- Terminal box on top of a servo motor. It covers the leads' way out and holds the power receptacle, which faces the drive end.
- Datum: middle of the sole; x to the motor's rear, z up.
- Below: a flat seat with M3 threads at x and y ±15.9, for M3 x 10 screws. Steel rings 1.2 high and 6 across carry the sole there and make the earth contact; a gasket fills the rest.
- Leads rise through a window with its edge strip at x −4.1 to 14.5, y −12 to 5. An earth lug lies at x 0, y 10, 4 in radius; its barrel stands at x 6, y 8, 7 high.
- Receptacle: axis 31.6 up, flange 41 square, four M3 x 8 screws 31.8 apart. Its body is 25 across and reaches 6 behind the flange, its solder cups 11.
- Seven leads of 2.7 mm and two of 1.2 mm bend forward inside.
- Height up to 66. Coolant mist, IP65, about 100 °C. 3,000 a year.

I die-cast the box in A380, parted in its middle plane, with 1° of draft to each side. Two slides form the inside: one draws a 30 mm square room out through the sole, the other a 29 mm opening out through the receptacle's face. That room clears the window's edge strip and the earth lug.

Sole and face are then milled flat for their gaskets. The sole stays free of paint, so that it makes contact through the steel rings.

The box's upper part overhangs the two front foot screws. A niche 6.8 wide on each side lets them in sideways, and its sloping roof leaves room for a ball-end key.

The foot is 5.2 thick, which leaves 3.6 mm of an M3 x 10 screw in the seat below. The receptacle's upper M3 holes are blind, with 7 mm of thread; the lower two run out into the niches after about 5 mm. The box stands 52.5 high over the receptacle's flange.

The model, in CadQuery:

```python
"""Power box."""

from math import radians, tan
import cadquery as cq

GRAVITY_DRAFT, DIE_DRAFT = 1.5, 1.0
DIE_STOCK = 0.5
TAP_DRILL = {2.5: 2.05, 3: 2.5, 4: 3.3, 5: 4.2, 6: 5.0}
CLEARANCE = {3: 3.4, 4: 4.5, 5: 5.5}
DRILL_POINT = 140
FOOT, FOOT_THICK, FOOT_CORNER, BOX_HOLES = 42, 5.2, 5, 31.8
BOX_WIDE, BOX_HIGH, BOX_HALF_LONG, BOX_EDGE = 38.6, 50.4, 18.6, 3
BOX_FACE, BOX_FLANGE, BOX_FLANGE_THICK, BOX_FLANGE_CORNER = 24.5, 41.4, 6.7, 4.5
OUTLET_HIGH = 31.6
NICHE_WIDE, NICHE_RAMP = 6.8, (21.1, 35.1)
BOX_ROOM, BOX_ROOM_CORNER, BOX_WALL, OUTLET_WIDE, OUTLET_CORNER, BOX_THREAD = 30, 12, 3.2, 29, 4, 7


def slope(length, angle):
    return length * tan(radians(angle))


def square_of(side):
    return [(sx * side / 2, sy * side / 2) for sx, sy in ((1, 1), (-1, 1), (-1, -1), (1, -1))]


def outline(points):
    """A closed outline; a third number rounds that corner."""
    sketch = cq.Sketch().polygon([p[:2] for p in points + points[:1]])
    for x, y, radius in [p for p in points if len(p) > 2]:
        sketch = sketch.reset().vertices(cq.selectors.NearestToPointSelector((x, y))).fillet(radius)
    return sketch.reset()


def tapped_hole(size, thread, drilled):
    """A blind tapped hole that goes down from the origin."""
    core = TAP_DRILL[size] / 2
    return (
        cq.Workplane("XZ")
        .polyline([(0, 0), (size / 2, 0), (size / 2, -thread), (core, -thread), (core, -drilled), (0, -drilled - slope(core, 90 - DRILL_POINT / 2))])
        .close()
        .revolve(360, (0, 0, 0), (0, 1, 0))
    )


NICHE_FLOOR = BOX_HOLES / 2 - NICHE_WIDE / 2


def box_room():
    """The core that is drawn out through the foot."""
    sections = []
    for z in (-2, BOX_HIGH - BOX_WALL):
        less = slope(z, GRAVITY_DRAFT)
        side = BOX_ROOM - 2 * less
        section = cq.Sketch().rect(side, side).vertices().fillet(BOX_ROOM_CORNER - less).reset()
        sections.append(section.moved(cq.Location((0, 0, z))))
    return cq.Workplane("XY").placeSketch(*sections).loft(ruled=True).faces(">Z").edges().fillet(2)


def box_outlet():
    """The core that is drawn out through the receptacle's seat."""
    sections = []
    for depth in (0, BOX_FACE):
        less = slope(depth, 2)
        half, below, above = OUTLET_WIDE / 2 - less, OUTLET_WIDE / 2 - 0.5 - less, OUTLET_CORNER - less
        section = outline([(half, half, above), (-half, half, above), (-half, -half, below), (half, -half, below)])
        sections.append(section.moved(cq.Location((0, 0, depth))))
    return cq.Workplane("YZ", origin=(-BOX_FACE - 2, 0, OUTLET_HIGH)).placeSketch(*sections).loft(ruled=True)


def power_box_casting():
    """Parted in its middle plane, so sole, roof, face and back lean a degree to each side."""
    s, screw = DIE_STOCK, BOX_HOLES / 2
    lean = slope(FOOT / 2, DIE_DRAFT)

    def barrel(half_long, half_wide, *corner):
        """A rounded rectangle whose ends lean away from the parting."""
        end = half_long - slope(half_wide, DIE_DRAFT)
        return [(half_long, 0), (end, half_wide, *corner), (-end, half_wide, *corner), (-half_long, 0), (-end, -half_wide, *corner), (end, -half_wide, *corner)]

    def upright(points, z, height):
        return cq.Workplane("XY", origin=(0, 0, z)).placeSketch(outline(points)).extrude(height)

    def front_view(points):
        profile = outline([(y, z, *r) for z, y, *r in points])
        return cq.Workplane("YZ", origin=(-FOOT, 0, 0)).placeSketch(profile).extrude(2 * FOOT)

    knee, top = NICHE_RAMP
    over = top + (top - knee) * (FOOT / 2 + 1 - BOX_WIDE / 2) / (BOX_WIDE / 2 - NICHE_FLOOR)
    niche = (
        upright([(-screw + dx, y, *r) for dx, y, *r in ((-NICHE_WIDE / 2, NICHE_FLOOR, 2), (NICHE_WIDE / 2, NICHE_FLOOR, 2), (NICHE_WIDE / 2 + 0.8, FOOT / 2 + 1), (-NICHE_WIDE / 2 - 0.3, FOOT / 2 + 1))],
                FOOT_THICK - 1, BOX_HIGH)
        .mirror("XZ", union=True)
        .intersect(front_view([(0, -FOOT / 2 - 1), (over, -FOOT / 2 - 1), (knee, -NICHE_FLOOR), (knee, NICHE_FLOOR), (over, FOOT / 2 + 1), (0, FOOT / 2 + 1)]))
    )

    half = (BOX_FLANGE_THICK + s + lean) / 2
    flange = front_view(
        [(OUTLET_HIGH + z, *rest) for z, *rest in barrel(BOX_FLANGE / 2 + lean / 2, BOX_FLANGE / 2, BOX_FLANGE_CORNER)]
    ).intersect(upright([(x - BOX_FACE + BOX_FLANGE_THICK - half, y) for x, y in barrel(half, FOOT / 2)], 0, 2 * BOX_HIGH))

    sole, ridge = -s - lean, FOOT_THICK + slope(NICHE_FLOOR + 1, DIE_DRAFT)
    foot = upright(barrel(FOOT / 2 + lean / 2, FOOT / 2, FOOT_CORNER), -FOOT, 2 * FOOT).intersect(
        front_view([(z + (ridge + sole) / 2, y) for z, y in barrel((ridge - sole) / 2, FOOT)])
    )

    # the rear corners are scalloped for the screws
    scallop = NICHE_FLOOR - 0.5
    flank = [(BOX_HALF_LONG - slope(scallop, DIE_DRAFT), scallop, 1.8), (scallop + 0.3, scallop, 3.5), (scallop, BOX_WIDE / 2, 1.5), (slope(BOX_WIDE / 2, DIE_DRAFT) - BOX_HALF_LONG, BOX_WIDE / 2)]
    return (
        upright([(BOX_HALF_LONG, 0), *flank, (-BOX_HALF_LONG, 0), *[(x, -y, *r) for x, y, *r in reversed(flank)]], 1, BOX_HIGH)
        .intersect(front_view([(z + BOX_HIGH / 2 - 3, *rest) for z, *rest in barrel(BOX_HIGH / 2 + 3, BOX_WIDE / 2, BOX_EDGE)]))
        .union(flange)
        .cut(niche)
        .union(foot)
        .cut(box_room())
        .cut(box_outlet())
    )


face = cq.Plane(origin=(-BOX_FACE, 0, OUTLET_HIGH), xDir=(0, 1, 0), normal=(-1, 0, 0))
machined = cq.Workplane("XY").box(100, 100, 100, centered=(False, True, False)).translate((-BOX_FACE, 0, 0))
foot_holes = (
    cq.Workplane("XY", origin=(0, 0, -0.5))
    .pushPoints(square_of(BOX_HOLES))
    .circle(CLEARANCE[3] / 2)
    .extrude(FOOT_THICK + 1)
)
thread = tapped_hole(3, BOX_THREAD, BOX_THREAD + 1).val()
face_holes = cq.Workplane(face).pushPoints(square_of(BOX_HOLES)).eachpoint(lambda loc: thread.moved(loc), True)

result = power_box_casting().intersect(machined).cut(foot_holes).cut(face_holes)
```
